A small electric car carries its plastic body on a welded steel frame, and this part sits on each end of a 25.4 mm square cross tube so that the body's edges can be screwed down there. Take as datum the point on the tube's top face that lies on its centre line, 20 mm in from its end: two 3 mm ABS shells meet above that line with their undersides 6.35 mm up, and M6 screws come down through them 22 mm behind and 22 mm ahead, reaching up to 9.4 mm below the shells. The front screw also holds a cabin foot, which pulls up with 250 N when somebody leans on the car; it works outdoors in showers, and six are needed a year.

The gap between tube and shells is 6.35 mm, so one thickness of stock plate fills it. It also gives each M6 screw slightly more than its own diameter of thread.

I cut the plate by laser from S355, which welds to the tube, and drill and tap it in a jig. It measures 32 x 68 mm, so 12 mm of plate lies beyond each screw's axis to support the shells' edges.

The screws pass beside the tube: their axes lie 22 − 12.7 = 9.3 mm from its wall. Tips that come out underneath therefore hit nothing.

That overhang is also the lever for the foot's pull. 250 N x 9.3 mm on a section of 215 mm³ gives 11 MPa, so the plate needs no rib. The two hole positions are symmetrical, and one drawing serves both ends of the tube.

The part in CadQuery (millimetres):

```python
"""Side pad."""

import cadquery as cq

SIDES = (-1, 1)
PLATE = 6.35
PAD_HOLE = 22

w = 32
length = 68
t = PLATE

# Thread size and places of the tapped holes in a welded pad.
d, places = 6, [(0, s * PAD_HOLE) for s in SIDES]

result = (
    cq.Workplane("XY")
    .rect(w, length)
    .extrude(t)
    .edges("|Z")
    .fillet(4)
    .pushPoints(places)
    .circle(d / 2)
    .cutThruAll()
)
```
